Mounting plate for the electrics in a robot controller, 4 kg of units in all, one a 200 W braking resistor. The units must be fixable from the front. x runs from the cabinet's left side, z from its floor; outside size 452 x 390.

The plate lies on the cabinet's back. It goes in through a door frame open from x 13.5 to 438.5 and z 13.5 to 376.5, with two lugs reaching to x 25.

M4 points for the units, whose feet are 2.5 mm thick: (38, 245), (252, 335), (273, 205), (417, 335), (78, 95), (192, 165), (298, 75), (402, 105), (208, 35.5), (282, 180.5), (30, 100), (62, 160), (303, 42), (397, 44). Earth stud: (392, 150).

M6 points, 27 mm from top and bottom: 67 mm from each side to hold the plate to the cabinet from behind, 37 mm to hang the cabinet on a wall. 100 yearly.

Fixing from the front means threads in the plate, so its thickness follows from the screws. At 6 mm, an M6 has one diameter of thread. An M4 x 8 through a 2.5 mm foot goes in 5.5 mm and stops short of the cabinet's back.

I take 6061 aluminium. It spreads the braking resistor's heat over the plate, earths well at a bare stud, and weighs 408 x 360 x 6 mm x 2.7 g/cm³ = 2.4 kg, about a third of steel.

The outline is what the door frame lets through. At 360 mm high it has 3 mm to spare in the 363 mm opening. At 408 mm wide it passes between the lugs and the far side, 413.5 mm apart, and then moves left to its place, from x 22 to 430. The corners are rounded to 5 mm.

It is laser-cut, then drilled and tapped: eight M6 and fifteen M4 holes, all through.

CAD program (OpenSCAD, mm):

```openscad
// Backplate. Seen from behind, x runs from the cabinet's left side and y down
// from its top, so y is 390 less the brief's z. The program's z runs from the
// plate's back toward the door.

$fn = 96;
eps = 0.2;

CABINET_W = 452;
CABINET_H = 390;
BACKPLATE_T = 6;
CABINET_UNITS = [  // x, z, width, height
    [145, 290, 200, 110],  // Power supply
    [345, 270, 130, 150],  // Computer
    [135, 130, 100, 90],   // Safety relay
    [350, 90, 90, 50],     // Mains filter
    [245, 108, 60, 165],   // Braking resistor
    [46, 130, 18, 80],     // Bus breaker
    [350, 43, 80, 22]      // Earth bar
];

// wall-mount recesses and screws in the back, from its corners
MOUNT_X = 37;
MOUNT_Z = 27;
BACKPLATE_SCREW_X = 67;

EARTH_POINT = [CABINET_W - 60, CABINET_H - 150];

function unit_screws(unit) = [
    for (side = [-1, 1])
        [unit[0] + side * (unit[2] / 2 + 7), unit[1] + side * (unit[3] / 2 - 10)]
];

function back_corners(x) = [
    for (u = [x, CABINET_W - x], v = [MOUNT_Z, CABINET_H - MOUNT_Z]) [u, v]
];

module drill(places, d) {
    for (p = places)
        translate([p[0], p[1], -eps])
            cylinder(d = d, h = BACKPLATE_T + 2 * eps);
}

module oblong(x0, x1, y0, y1, r) {
    translate([x0, y0])
        offset(r = r) offset(delta = -r)
            square([x1 - x0, y1 - y0]);
}

difference() {
    linear_extrude(BACKPLATE_T)
        oblong(22, CABINET_W - 22, 15, CABINET_H - 15, 5);

    for (x = [BACKPLATE_SCREW_X, MOUNT_X])
        drill(back_corners(x), 6);

    drill([for (unit = CABINET_UNITS, p = unit_screws(unit)) [p[0], CABINET_H - p[1]]], 4);
    drill([EARTH_POINT], 4);
}
```
